This gear turns a toy motor's motion through a right angle and slows it. Distances run along its axis from the rear thrust face.

- It turns on a fixed 2 mm steel axle, between that face and another at 11.65 mm.
- Input: an 8-tooth acetal pinion, module 0.5, whose axis crosses this one at 8.35 mm. Its tip radius is 2.65 mm, its root radius 1.58 mm, and its teeth lie 3.7 to 10.9 mm out from this axis. Reduction 4:1.
- Output: a 32-tooth PA6 spur wheel, module 0.5, profile shift −0.4, with its axis 10 mm away and its teeth from 0.35 to 2.85 mm. Reduction 4:1.
- 1,050 rpm with 1.6 mN m running; 5.2 mN m when the motor stalls.
- The input teeth push the gear rearward.
- The housing leaves a radius of 9 mm up to 6.7 mm, and 2.6 mm beyond.
- Greased, indoors, for 200,000 toys a year.

Two reductions of 4:1 with 8-tooth pinions fix the counts: 32 crown teeth on the face, and 8 spur teeth behind. Making both in one moulding saves a joint that would have to carry the torque. Acetal runs on the steel axle and against the PA6 wheel with little wear. The input pinion is acetal too, and that pair wears faster and can squeak when dry: it relies on the grease, and on a tooth load of only 1.6 / 8 = 0.2 N.

The crown teeth lie between radii of 7.5 and 8.7 mm, round the 8 mm at which 32 teeth match module 0.5. They thicken outward at the root, since the gear's pitch grows with the radius and the pinion's doesn't. They mesh 0.95 mm deep.

Tilt would cost some of that depth, so a slim hub runs past the input pinion to the front thrust face. The bore is 11.5 mm long with 0.08 mm of play, and the rim can tip by 0.08 × 8.7 / 11.5 = 0.06 mm. Float between the thrust faces is 0.12 mm.

CAD program (CadQuery, mm):

```python
"""Crown gear. z points to the rear, and the rear thrust face lies at z = -8.65."""

import math
import cadquery as cq

PINION_TEETH = 8
WHEEL_TEETH = 32
FINE = 0.5
SHIFT = 0.4
BACKLASH = 0.14
AXLE_D = 2
CROWN_BACK = 12
MOTOR_DEPTH = 17
CROWN_IN, CROWN_OUT, CROWN_TIP, CROWN_ROOT = 7.6, 8.7, 1.7, 2.8  # its teeth: radii, and distances from the motor's axis
CROWN_THRUST, CROWN_HUB_END, CROWN_PLAY = 8.65, 20.2, 0.08


def turned(profile):
    """A profile of (distance along the axis, radius), turned about z."""
    return cq.Workplane("YZ").polyline([(r, a) for a, r in profile]).close().revolve(360, (0, 0, 0), (0, 1, 0))


def teeth(module, count, shift, z0, z1):
    """An involute spur gear of 20 degrees, with a tooth on +x."""
    angle, pitch = math.radians(20), module * count / 2
    base, root, tip = pitch * math.cos(angle), pitch + module * (shift - 1.25), pitch + module * (shift + 0.9)

    def at(r, tooth, side):
        roll = math.acos(min(base / r, 1))
        half = (math.pi / 2 + 2 * shift * math.tan(angle) - BACKLASH / 2) / count + math.tan(angle) - angle - math.tan(roll) + roll
        turn = 2 * math.pi * tooth / count + side * half
        return r * math.cos(turn), r * math.sin(turn)

    start = max(base, root)
    radii = [start + (tip - start) * share for share in (0, 0.12, 0.35, 0.65, 1)]
    outline = cq.Workplane("XY", origin=(0, 0, z0)).moveTo(*at(root, 0, -1))
    for tooth in range(count):
        if tooth > 0:
            outline = outline.lineTo(*at(root, tooth, -1))
        if base > root:
            outline = outline.lineTo(*at(base, tooth, -1))
        outline = (
            outline.spline([at(r, tooth, -1) for r in radii[1:]], includeCurrent=True)
            .lineTo(*at(tip, tooth, 1))
            .spline([at(r, tooth, 1) for r in radii[-2::-1]], includeCurrent=True)
        )
        if base > root:
            outline = outline.lineTo(*at(root, tooth, 1))
    return outline.close().extrude(z1 - z0)


def bore(d, mouth, end, lead_in=0.25):
    """A hole along z, with a lead-in at its mouth."""
    inward = math.copysign(lead_in, end - mouth)
    return turned([(mouth, 0), (mouth, d / 2 + lead_in), (mouth + inward, d / 2), (end, d / 2), (end, 0)])


root, tip = -MOTOR_DEPTH + CROWN_ROOT, -MOTOR_DEPTH + CROWN_TIP
flanks = [(CROWN_IN - 0.1, 0.38, 0.17), (CROWN_OUT, 0.68, 0.13)]  # radius, half the thickness at root and tip
tooth = cq.Solid.makeLoft(
    [
        cq.Wire.makePolygon(
            [cq.Vector(r, -low, root + 0.1), cq.Vector(r, low, root + 0.1), cq.Vector(r, high, tip), cq.Vector(r, -high, tip)],
            close=True,
        )
        for r, low, high in flanks
    ],
    True,
)
crown_teeth = cq.Workplane("XY").polarArray(0, 0, 360, WHEEL_TEETH).eachpoint(lambda loc: tooth.moved(loc))

result = (
    turned([(-CROWN_BACK, 0), (-CROWN_BACK, CROWN_OUT + 0.05), (root, CROWN_OUT + 0.05), (root, CROWN_IN - 0.3), (-CROWN_BACK - 1.5, CROWN_IN - 0.5), (-CROWN_BACK - 1.5, 2.35), (-CROWN_HUB_END, 2.25), (-CROWN_HUB_END, 0)])
    .union(crown_teeth)
    .union(teeth(FINE, PINION_TEETH, SHIFT, -CROWN_BACK, -CROWN_THRUST - 0.02))
    .cut(bore(AXLE_D + CROWN_PLAY, -CROWN_HUB_END, 0))
)
```
